This is the face to which users bolt their tools on a small robot, and they change them often.
- Tool side: ISO 9409-1-50-4-M6, with a 63 mm pilot, 31.5 mm centring bore, four M6 on a 50 mm circle at 45°, and a 6 mm pin at 0°.
- Arm side, 8.5 mm behind the tool face: a rim 84 mm across, with a 65 mm bore and an O-ring at its mouth. Six M3 threads lie on a 74.4 mm circle from 15°, and a 3 mm pin stands at 0°.
- A circuit board lies 17.9 mm behind the tool face. Its plugs and wires need 8 mm of height over it, in strips 22 mm wide from the centre toward 90°, 180° and 270°. Elsewhere 3.5 mm is enough.
- No water may get through (IP54).
- Load: 5 kg centred 100 mm out, 54 N m peak about the axis.
- 200 a year.

Frequent tool changes wear threads, so this piece is 7075-T6, harder than ordinary 6061. It is turned, and the centring bore and holes are cut in one set-up so that they agree.

To keep water out, every tool hole is blind, and that needs depth where the M6 threads are. The piece is therefore 14 mm thick, with 9 mm of thread, 1.5 diameters. The plugs behind would hit such a solid block, so channels 22 mm wide and 4.5 mm deep are milled across the back toward 90°, 180° and 270°. They leave 8.4 mm over the board, and the threads end in the lobes between them. Behind the 6 mm deep centring bore 3.5 mm of metal remains.

The pilot stands 4.5 mm above a rim 4 mm thick. Six countersunk M3 screws hold the rim, outside the O-ring. A spigot of 64.9 mm centres the piece in the arm, with its last 1 mm left whole above the channels, and the 3 mm pin sets its angle.

The model, in CadQuery:

```python
"""Tool flange. Z points out toward the tool and X toward 0°. The tool face lies at z = 175, and the arm's rim at z = 166.5."""

import cadquery as cq

FLANGE_Z = 175
FIT = 0.015
SLIP = 0.05
LEAD_IN = 0.5
PIN_PLAY = 0.03
FLANGE_R = 42
FLANGE_SPLIT = 166.5
FLANGE_ROOM_R = 32.5
FLANGE_SCREW_R = 37.2
FLANGE_SCREW_ANGLE = 15
FLANGE_FLOOR, FLANGE_SPIGOT, FLANGE_CHANNEL, TOOL_THREAD = 161, 1, 22, 9  # blind holes end in lobes; channels between them clear the plugs
ISO_PILOT, ISO_STEP, ISO_BORE, ISO_BORE_DEPTH, ISO_CIRCLE = 63, 4.5, 31.5, 6, 50  # ISO 9409-1-50-4-M6
THREAD_PITCH = {2: 0.4, 2.5: 0.45, 3: 0.5, 4: 0.7, 5: 0.8, 6: 1, 8: 1.25}
CLEARANCE = {2: 2.4, 2.5: 2.9, 3: 3.4, 4: 4.5, 5: 5.5, 6: 6.6, 8: 9}


def tool_flange_profile():
    step, floor, low = FLANGE_Z - ISO_STEP, FLANGE_Z - ISO_BORE_DEPTH, FLANGE_FLOOR
    bore, pilot, room = ISO_BORE / 2, ISO_PILOT / 2 - FIT, FLANGE_ROOM_R - SLIP
    return [
        (0, floor),
        (bore, floor),
        (bore, FLANGE_Z - LEAD_IN),
        (bore + LEAD_IN, FLANGE_Z),
        (pilot - LEAD_IN, FLANGE_Z),
        (pilot, FLANGE_Z - LEAD_IN),
        (pilot, step),
        (FLANGE_R - 1, step),
        (FLANGE_R, step - 1),
        (FLANGE_R, FLANGE_SPLIT),
        (room, FLANGE_SPLIT),
        (room, low + 0.3),
        (room - 0.3, low),
        (0, low),
    ]


rim = FLANGE_Z - ISO_STEP
channel_depth = FLANGE_SPLIT - FLANGE_SPIGOT - FLANGE_FLOOR

channels = (
    cq.Workplane("XY", origin=(0, 0, FLANGE_FLOOR))
    .rect(FLANGE_CHANNEL, 2 * FLANGE_R)
    .extrude(channel_depth)
    .center(-FLANGE_R / 2, 0)
    .rect(FLANGE_R, FLANGE_CHANNEL)
    .extrude(channel_depth)
)

flange = (
    cq.Workplane("XZ")
    .polyline(tool_flange_profile())
    .close()
    .revolve(360, (0, 0, 0), (0, 1, 0))
    .cut(channels)
)

# tool face: blind taps and the pin hole
flange = (
    flange.copyWorkplane(cq.Workplane("XY", origin=(0, 0, FLANGE_Z)))
    .polarArray(ISO_CIRCLE / 2, 45, 360, 4)
    .hole(6, TOOL_THREAD)
    .polarArray(ISO_CIRCLE / 2, 45, 360, 4)
    .hole(6 - THREAD_PITCH[6], TOOL_THREAD + 3 * THREAD_PITCH[6])
    .pushPoints([(ISO_CIRCLE / 2, 0)])
    .hole(6, 6)
)

# rim: sunk screws and the pin hole
flange = (
    flange.copyWorkplane(cq.Workplane("XY", origin=(0, 0, rim)))
    .polarArray(FLANGE_SCREW_R, FLANGE_SCREW_ANGLE, 360, 6)
    .cskHole(CLEARANCE[3], 2 * (1.12 * 3 + 0.2), 90)
    .pushPoints([(FLANGE_SCREW_R, 0)])
    .hole(3 + PIN_PLAY)
)

result = flange
```
